The plastic tub of a tipping cart needs a cradle under its rear half, to take the wheels' load off the floor and to carry the hinge. Datum: hinge axis and the cart's middle. The floor is flat, 343 mm wide, with its underside 14 mm below the axis. From 148 mm behind the axis its sides curve in to a round back. The tub's side walls stand 172 mm out and the chassis rails' inner faces 176.5 mm out; the hinge bolts, with 10 mm shoulders, cross that gap. A ledge of the tub overhangs it 13 mm above the axis. Beneath, a 25 mm wide axle arch bolts on 141 mm behind the axis, with M8 at 50 mm either side. Two brace feet, 41 mm long, bolt on 52 mm ahead, with M8 at 127 mm either side. The rear wheels push up with 1.6 kN in all at full load. It gets wet and muddy. 40,000 a year.

One stamping does both jobs: a flat frame under the floor, with its sides turned up as hinge ears. In 2.5 mm S355 the ears fit the 4.5 mm gap between tub and rail and leave 1 mm to the rail. They rise 11 mm above the axis, below the ledge, and have 10.5 mm holes.

A 155 x 300 mm window takes out 0.9 kg where nothing is bolted. What remains ahead is a strip 48 mm wide. Flat, it has only 50 mm³ and would yield at 280 N in the middle between the brace bolts. So the front and rear edges turn down 22 mm. The rear fold sits 20 mm behind the arch's centre, which leaves the arch 2.5 mm clear of the bend.

A progressive die cuts it and turns up the sides; the end flanges follow on a brake. It is powder coated. The weak spots are the flange ends, which I expect close to yield at full load. They must be tested.

The part in CadQuery (millimetres):

```python
"""Rear frame."""

import math

import cadquery as cq

SIDES = (-1, 1)
FRAME_T = 2.5
BOLT_HOLE = 9
PIVOT_HOLE = 10.5
WHEEL_R = 127.5
WHEELBASE = 520
HINGE_X, HINGE_Z = 385, 303
RAKE = math.radians(2)  # the latched tub stands nose up
# the tub and its rear axle are drawn about the hinge
AXLE_X = (WHEELBASE - HINGE_X) * math.cos(RAKE) - (WHEEL_R - HINGE_Z) * math.sin(RAKE)
FLOOR = -14
RAIL_Y = 176.5
EYE_R = 11
FRAME_X, FRAME_HALF, FLANGE_HALF, FRAME_DROP, FRAME_BEVEL = (-80, AXLE_X + 20), 168, 170, 22, (72, 13)  # the rear flange's ends stand out a little under the tub
WINDOW_X, WINDOW_HALF, WINDOW_CORNER = (-32, AXLE_X - 18), 150, 20
EAR_Y, EAR_W, EAR_CORNER, EAR_END = 173, 32, 10, -4  # the sides rise from EAR_END to the hinge
BRACE_BOLT = (-52, 127)
UNDER_FRAME = FLOOR - FRAME_T
ARCH_BOLT_Y = 50


def folded(plane, start, corner, end):
    """The section of frame sheet that runs from start to its outer corner and turns there to end."""
    u, v = corner
    su, sv = math.copysign(1, start - u), math.copysign(1, end - v)
    t, r = FRAME_T, 2 * FRAME_T  # sheet is bent to an inside radius of one thickness

    def at(a, b):
        return (u + su * a, v + sv * b)

    outer = r - r * math.sqrt(0.5)
    inner = r - (r - t) * math.sqrt(0.5)
    return (
        plane.moveTo(start, v)
        .lineTo(*at(r, 0))
        .threePointArc(at(outer, outer), at(0, r))
        .lineTo(u, end)
        .lineTo(u + su * t, end)
        .lineTo(*at(t, r))
        .threePointArc(at(inner, inner), at(r, t))
        .lineTo(start, v + sv * t)
        .close()
    )


def flange(start, edge):
    """A turned-down edge with bevelled ends."""
    bottom = FLOOR - FRAME_DROP
    body = folded(cq.Workplane("XZ"), start, (edge, FLOOR), bottom).extrude(FLANGE_HALF, both=True)
    for s in SIDES:
        bevel = (
            cq.Workplane("YZ", origin=(edge, 0, 0))
            .polyline([
                (s * (FLANGE_HALF - FRAME_BEVEL[0]), bottom),
                (s * FLANGE_HALF, bottom),
                (s * FLANGE_HALF, bottom + FRAME_BEVEL[1]),
            ])
            .close()
            .extrude(2 * FRAME_T, both=True)
        )
        body = body.cut(bevel)
    return body


ARCH_SEATS = [(AXLE_X, s * ARCH_BOLT_Y) for s in SIDES]
BRACE_SEATS = [(BRACE_BOLT[0], s * BRACE_BOLT[1]) for s in SIDES]
FRAME_BENDS = (FRAME_X[0] + 2 * FRAME_T + 1, FRAME_X[1] - 2 * FRAME_T - 1)
EAR_TOP = [(FRAME_BENDS[1], EAR_END), (EAR_W / 2, EYE_R), (-EAR_W / 2, EYE_R), (FRAME_BENDS[0], EAR_END)]

front, back = FRAME_BENDS

# the ears, with the pivot holes
side = (
    cq.Workplane("XZ")
    .polyline([*EAR_TOP, (front, UNDER_FRAME), (back, UNDER_FRAME)])
    .close()
    .extrude(-RAIL_Y)
    .edges("|Y and >Z")
    .fillet(EAR_CORNER)
    .cut(cq.Workplane("XZ").circle(PIVOT_HOLE / 2).extrude(-RAIL_Y))
)
ear = (
    folded(cq.Workplane("YZ", origin=(front, 0, 0)), FRAME_HALF, (EAR_Y + FRAME_T, UNDER_FRAME), EYE_R)
    .extrude(back - front)
    .intersect(side)
)

# the floor, with its window and bolt holes
window = (
    cq.Workplane("XY", origin=(sum(WINDOW_X) / 2, 0, FLOOR))
    .rect(WINDOW_X[1] - WINDOW_X[0], 2 * WINDOW_HALF)
    .extrude(2 * FRAME_T, both=True)
    .edges("|Z")
    .fillet(WINDOW_CORNER)
)
floor = (
    cq.Workplane("XY", origin=(0, 0, FLOOR))
    .moveTo((front + back) / 2, 0)
    .rect(back - front, 2 * FRAME_HALF)
    .extrude(-FRAME_T)
    .cut(window)
    .pushPoints(ARCH_SEATS + BRACE_SEATS)
    .hole(BOLT_HOLE)
)

frame = floor.union(ear).union(ear.mirror("XZ"))
for start, edge in zip(FRAME_BENDS, FRAME_X):
    frame = frame.union(flange(start, edge))

result = frame
```
